Design the hub that carries a robot's upper arm on its shoulder gear. Measured from the arm's mounting face, a crossed roller bearing, 70 × 100 × 13 mm, occupies 10.2 to 23.2 mm, and the gear's flexible cup, on a 0.2 mm friction shim, rests on the hub at 26 mm.

The arm offers a 40 mm centring bore, eight M6 screws on a 56 circle and a 6 mm dowel on the same circle. The cup has a 26 mm bore and eight M5 screws on a 40 circle. A threaded ring, screwed on from the arm's side, must lock the bearing's inner ring. A washer of 20 mm has to pass through the middle to reach the motor shaft, and the housing leaves 87 mm of diameter beside the bearing. Peak torque is 333 N m, with 174 N m of tilt; 300 a year.

Everything here is concentric, so the hub is turned from C45 bar. Steel gives both screw rings strong threads in a short piece: 10.5 mm deep for the M5 and 13.5 for the M6. The two rings enter from opposite faces, on different circles, so their holes don't meet.

The bearing sits on a 70 mm diameter against a 78 mm shoulder, which stays well inside the 87 mm housing. Toward the arm the same diameter carries an M70 × 1 thread, so the bearing slides over it to its seat. A relief 2 mm wide and 0.8 deep ends the thread and reaches under the bearing's edge, which lets the lock ring close fully on the inner ring.

Short spigots, 4 mm long toward the arm and 2.5 toward the cup, centre both neighbours. The 22 mm bore passes the 20 mm washer.

The part in CadQuery (millimetres):

```python
"""J2 output hub. The arm's mounting face lies at z = -50; the bearing and the cup follow toward +z."""

import math
import cadquery as cq

PITCH = {5: 0.8, 6: 1}
PLAY = 0.03  # off a pilot's diameter
TIGHT = 0.02  # off the bore for a dowel
CHAMFER = 0.5
CUP_WIDTH = 14
CUP_LENGTH = 44
CUP_BORE = 26
CUP_PROUD = 6.2
BOSS_CIRCLE = 40
BOSS_N = 8
BOSS_M = 5
SHIM = 0.2  # diamond-coated foil under each cup; on bare metal its screws would slip below the peak torque
BEARING_BORE = 70
BEARING_WIDTH = 13
JOINT_Y = -32
SPIGOT = 40
HUB_BORE = 22
OUT_CIRCLE = 56
OUT_M = 6
DOWEL = 6
ARM_FLOOR = -82  # where the hubs meet the upper arm
HUB_SHOULDER = 3
HUB_PILOT = 2.5
HUB_SPIGOT = 4
NIP_GAP = 0.5  # the lock ring stops so far short of the upper arm, and bears on the bearing's inner ring alone; the relief reaches as far under the bearing
THREAD_RELIEF = (2, 0.8)


def blind_hole(d, depth, core_d, extra):
    """A blind thread or reamed hole is drilled deeper than it is cut."""
    r, core, deep = d / 2, core_d / 2, depth + extra
    tip = deep + core * math.tan(math.radians(20))
    return (
        cq.Workplane("XZ")
        .polyline([(0, 0), (r, 0), (r, -depth), (core, -depth), (core, -deep), (0, -tip)])
        .close()
        .revolve(360, (0, 0, 0), (0, 1, 0))
        .val()
    )


def tapped(m, depth):
    return blind_hole(m, depth, m - PITCH[m], 2 * PITCH[m])


def reamed(d, depth):
    return blind_hole(d, depth, round(d - 0.2, 1), 1)


def disc(d, bottom, top):
    return cq.Workplane("XY", origin=(0, 0, bottom)).circle(d / 2).extrude(top - bottom)


cup_bottom = CUP_PROUD + CUP_WIDTH - CUP_LENGTH
bearing_z = cup_bottom - HUB_SHOULDER - BEARING_WIDTH
shoulder = bearing_z + BEARING_WIDTH
face = ARM_FLOOR - JOINT_Y
top = cup_bottom - SHIM

hub = (
    disc(BEARING_BORE, face, shoulder).edges("<Z").chamfer(CHAMFER)
    .union(disc(BEARING_BORE + 8, shoulder, top).edges("%CIRCLE").chamfer(CHAMFER))
    .union(disc(SPIGOT - PLAY, face - HUB_SPIGOT, face))
    .union(disc(CUP_BORE - PLAY, top, top + HUB_PILOT))
    .cut(disc(HUB_BORE, face - HUB_SPIGOT, top + HUB_PILOT))
    .faces("<Z or >Z").edges().chamfer(CHAMFER)
)

cup_screw = tapped(BOSS_M, 2 * BOSS_M + 0.5)
hub = hub.cut(
    cq.Workplane("XY", origin=(0, 0, top))
    .polarArray(BOSS_CIRCLE / 2, 0, 360, BOSS_N)
    .eachpoint(lambda loc: cup_screw.moved(loc), True)
)

arm_side = cq.Plane(origin=(0, 0, face), xDir=(1, 0, 0), normal=(0, 0, -1))
arm_screw = tapped(OUT_M, 13.5)
hub = hub.cut(
    cq.Workplane(arm_side)
    .polarArray(OUT_CIRCLE / 2, 22.5, 360, 8)
    .eachpoint(lambda loc: arm_screw.moved(loc), True)
)
dowel_hole = reamed(DOWEL - TIGHT, 8)
hub = hub.cut(
    cq.Workplane(arm_side)
    .pushPoints([(OUT_CIRCLE / 2, 0)])
    .eachpoint(lambda loc: dowel_hole.moved(loc), True)
)

# The hub's thread ends here, in a relief that reaches under the bearing's edge.
width, depth = THREAD_RELIEF
relief_start = bearing_z + NIP_GAP - width
hub = hub.cut(
    cq.Workplane("XY", origin=(0, 0, relief_start))
    .circle(BEARING_BORE / 2 + 1)
    .circle(BEARING_BORE / 2 - depth)
    .extrude(width)
)

result = hub
```
